Each drive wheel of a mobile robot is pressed down by a coil spring with a damper inside it. Both need a fixed abutment above. Datum: the spring's axis, on top of the robot's floor plate.
- The spring, 22 mm across, ends 56 mm above the plate.
- The damper hangs there by an M6 stud, 14 mm long, with a flange nut on top.
- Load: 112 N from the spring at full upward travel, and up to 200 N from the damper when the wheel strikes a sill.
- A moving block, 38 mm long and 28 wide, rises to 6 mm above the plate through a window 50 long and 32 wide.
- M6 threads in the plate lie 41 mm to each side, along the window's length.
- Bearing flanges begin 56 mm from the axis on that line.
- Indoors. 1,000 a year.

The abutment has to bridge a window and stand on both its ends, which is a hat: one strip of steel with four bends. Mild steel, 4 mm thick and 30 mm wide, is cut by laser with its holes and folded on the brake, feet first.

The legs stand 42 mm apart inside, which leaves the moving block 2 mm at each end. The feet's flats start 29 mm from the axis, beyond the window's edge at 25, so they bear on solid plate. They end at 51 mm, clear of the bearing flanges.

With spring and damper together, 312 N presses up in the middle of a 46 mm span: 312 × 0.046 / 4 = 3.6 N m. Across the 6.6 mm stud hole that gives about 57 MPa, so the tower hardly flexes. A bend radius of 4 mm, equal to the thickness, is easy on the steel. Zinc plating finishes it.

The model, in FreeCAD:

```python
"""Spring tower."""

import math

import FreeCAD as App
import Part
from FreeCAD import Vector

SIDES = (-1, 1)
CLEAR = {3: 3.4, 4: 4.5, 5: 5.5, 6: 6.6}  # clearance holes
HEAVY = 8
PLATE = 4
CASTOR_H = 100
FLOOR_Z = CASTOR_H + HEAVY
BRIDGE_TOP = 104
SPRING_SEAT = 2
SPRING_FITTED = 62
SPRING_Z = BRIDGE_TOP - SPRING_SEAT
TOWER_H, TOWER_GAP, TOWER_W, TOWER_SCREWS = SPRING_Z + SPRING_FITTED - FLOOR_Z, 42, 30, 82


def bent(points, t, radius=None):
    """The section of a sheet of thickness t whose middle runs through the points, with the brake's radius in each bend."""
    radius, points = radius or t, [Vector(0, y, z) for y, z in points]
    ways = [(b - a).normalize() for a, b in zip(points, points[1:])]
    across = [Vector(0, -w.z, w.y) for w in ways]
    mitres = [across[0], *((a + b) * (1 / (1 + a.dot(b))) for a, b in zip(across, across[1:])), across[-1]]
    right, left = ([p + m * (side * t / 2) for p, m in zip(points, mitres)] for side in SIDES)

    def outline(corners, side):
        edges, start = [], corners[0]
        for k in range(1, len(ways)):
            before, after = ways[k - 1], ways[k]
            inside = before.cross(after).x * side > 0
            r = radius if inside else radius + t
            half = before.getAngle(after) / 2
            reach = r * math.tan(half)
            first = corners[k] - before * reach
            last = corners[k] + after * reach
            middle = corners[k] + (after - before).normalize() * (r / math.cos(half) - r)
            edges.append(Part.LineSegment(start, first).toShape())
            edges.append(Part.Arc(first, middle, last).toShape())
            start = last
        edges.append(Part.LineSegment(start, corners[-1]).toShape())
        return edges

    return Part.Face(Part.Wire([
        *outline(right, -1),
        Part.LineSegment(right[-1], left[-1]).toShape(),
        *outline(left, 1)[::-1],
        Part.LineSegment(left[0], right[0]).toShape(),
    ]))


def hat(gap, height, foot, t):
    """The section of a strap with two feet: the width between its legs, the height under its top, and how far the feet reach from the middle."""
    x, top = (gap + t) / 2, height + t / 2
    return bent([(-foot, t / 2), (-x, t / 2), (-x, top), (x, top), (x, t / 2), (foot, t / 2)], t)


section = hat(TOWER_GAP, TOWER_H, TOWER_SCREWS / 2 + 10, PLATE)
tower = section.translated(Vector(-TOWER_W / 2, 0, 0)).extrude(Vector(TOWER_W, 0, 0))
tower = tower.cut(Part.makeCylinder(CLEAR[6] / 2, 3 * TOWER_H, Vector(0, 0, -1.5 * TOWER_H)))
for side in SIDES:
    tower = tower.cut(Part.makeCylinder(CLEAR[6] / 2, 3 * PLATE, Vector(0, side * TOWER_SCREWS / 2, -1.5 * PLATE)))

result = tower
Part.show(result)
```
